- Joins an oil burner nozzle to its fuel valve and holds both on the burner's cast plate.
- Datum: the plate's rear face, on the axis.
- Plate: 4 mm thick, with a 20 mm hole. Two ribs, 22.4 mm apart and 6 mm high, stand on the rear face to stop rotation.
- Nozzle, in front: thread 9/16-24, 8 mm long, with a stem reaching 14 mm in and a 15.9 mm hexagon. Its tip is 18 mm beyond its shoulder and must lie 34 mm ahead of the datum.
- Valve, behind: joined by a 1/8 inch pipe nipple with 7 mm of thread.
- A spark plug's hexagon comes within 20 mm of the axis.
- Kerosene at 6.9 bar, 9.5 L/h; about 100 °C.
- The nozzle is replaced in service, so the threads must stand repeated use.
- 1,500 a year.

Two threads, a shoulder and flats against rotation all come out of hexagon bar. I choose C360 brass: it machines fast, and its threads don't rust.

The bar is 22 mm across flats, which leaves 0.2 mm to each rib, and its corners reach 12.7 mm, clear of the spark plug. The hexagon is 25 mm long, so 19 mm stand above the ribs for a spanner.

The nose is turned to 19.9 mm for the plate's hole. The tip must be at 34 mm and the nozzle brings 18, so the nose is 16 mm long. That leaves 12 mm of plain shank beyond the plate, where a push-on ring can grip.

The nozzle's thread is 11 mm deep and its pocket 15, which clears the 14 mm stem. The wall outside the thread is 2.8 mm. An 8.8 mm bore leads back to the pipe port, which is 10 mm deep for a 7 mm thread.

The model, in CadQuery:

```python
"""Nozzle adapter."""

import math

import cadquery as cq

ADAPTER_AF = 22
ADAPTER_HEX = 25
ADAPTER_D = 19.9
ADAPTER_NOSE = 16
ADAPTER_BORE = 8.8
NOZZLE_THREAD = 14.29
NOZZLE_DEPTH = 11
NOZZLE_BORE = 13.25
PORT_D = 9.728
PORT_L = 7


def hexagon(across, low, high):
    return (
        cq.Workplane("XY", origin=(0, 0, low))
        .polygon(6, across / math.cos(math.radians(30)))
        .extrude(high - low)
    )


nose = (
    cq.Workplane("XY")
    .circle(ADAPTER_D / 2)
    .extrude(-ADAPTER_NOSE)
    .faces("<Z")
    .chamfer(0.5)
)

result = (
    hexagon(ADAPTER_AF, 0, ADAPTER_HEX)
    .union(nose)
    .faces(">Z")
    .workplane()
    .hole(ADAPTER_BORE)
    .faces(">Z")
    .workplane()
    .hole(PORT_D, PORT_L + 3)
    .faces("<Z")
    .workplane()
    .hole(NOZZLE_THREAD, NOZZLE_DEPTH)
    .faces("<Z")
    .workplane()
    .hole(NOZZLE_BORE, NOZZLE_DEPTH + 4)
)
```
